- Joins the upper edge of a robot's plastic side panel (about 1 kg) to the steel frame.
- Frame side: a horizontal steel tab with an M5 nut; the screw comes from below, and the tab's underside is the seat.
- Panel side: the smooth inner face of 3 mm ABS, leaning in by 12° towards the top. At the seat's height it is 40 mm outboard of the screw.
- No screw may show on the panel's outside.
- To come off, the panel slides 9 mm down along its lean, then straight out; the tab stays where it is.
- Formed panels vary by some tenths of a millimetre.
- Vibration, spray from the wheel arch, frost and sun.
- 400 a year.

Because the panel leaves downwards, the lug has to hang under the tab. With the screw out nothing holds it up, and it drops away with the panel.

It is a strip of 2 mm 5052 sheet, 26 mm wide, laser cut and bent once. This alloy bends to a 2 mm inside radius without trouble, and bare it stands the spray. One leg lies flat under the tab. The other hangs down 28 mm and leans with the panel, so it meets the ABS over its whole face. It is bonded there, which keeps the outside clean and spreads the load over some 26 × 25 mm.

The hole is 40 mm from the panel and 6.6 mm wide for the M5 screw. That leaves 0.8 mm of adjustment every way, enough for a formed panel. The flat leg runs 9 mm past the hole's centre, so the screw's head sits fully on metal.

The model, in OpenSCAD:

```openscad
// Panel lug. Y points outboard and Z up; the origin is on the panel's inner face, level with the flat leg's underside, so the tab's underside is at z = 2.

$fn = 96;

UPPER_LEAN = 12;
LUG_REACH = 40;
LUG_W = 26;
LUG_T = 2;
LUG_DROP = 26;    // leaning leg, below the origin
LUG_END = 9;      // flat leg, past the hole's centre
HOLE_D = 6.6;
BEND_R = LUG_T;   // inside the bend

eps = 0.01;
lean = tan(UPPER_LEAN);

function arc(centre, r, from, to, steps = 24) =
    [for (i = [0 : steps])
        let (a = from + (to - from) * i / steps)
        centre + r * [cos(a), sin(a)]];

// The section of the bent sheet, as (y, z).
module bent() {
    outer = BEND_R + LUG_T;
    z = LUG_T - outer;
    centre = [-z * lean - outer / cos(UPPER_LEAN), z];
    foot = [LUG_DROP * lean, -LUG_DROP];
    tip = -LUG_REACH - LUG_END;

    polygon(concat(
        [foot],
        arc(centre, outer, UPPER_LEAN, 90),
        [[tip, LUG_T], [tip, 0]],
        arc(centre, BEND_R, 90, UPPER_LEAN),
        [foot - LUG_T * [cos(UPPER_LEAN), sin(UPPER_LEAN)]]
    ));
}

module lug() {
    difference() {
        rotate([90, 0, 90])
            linear_extrude(LUG_W, center = true)
                bent();
        translate([0, -LUG_REACH, -eps])
            cylinder(d = HOLE_D, h = LUG_T + 2 * eps);
    }
}

lug();
```
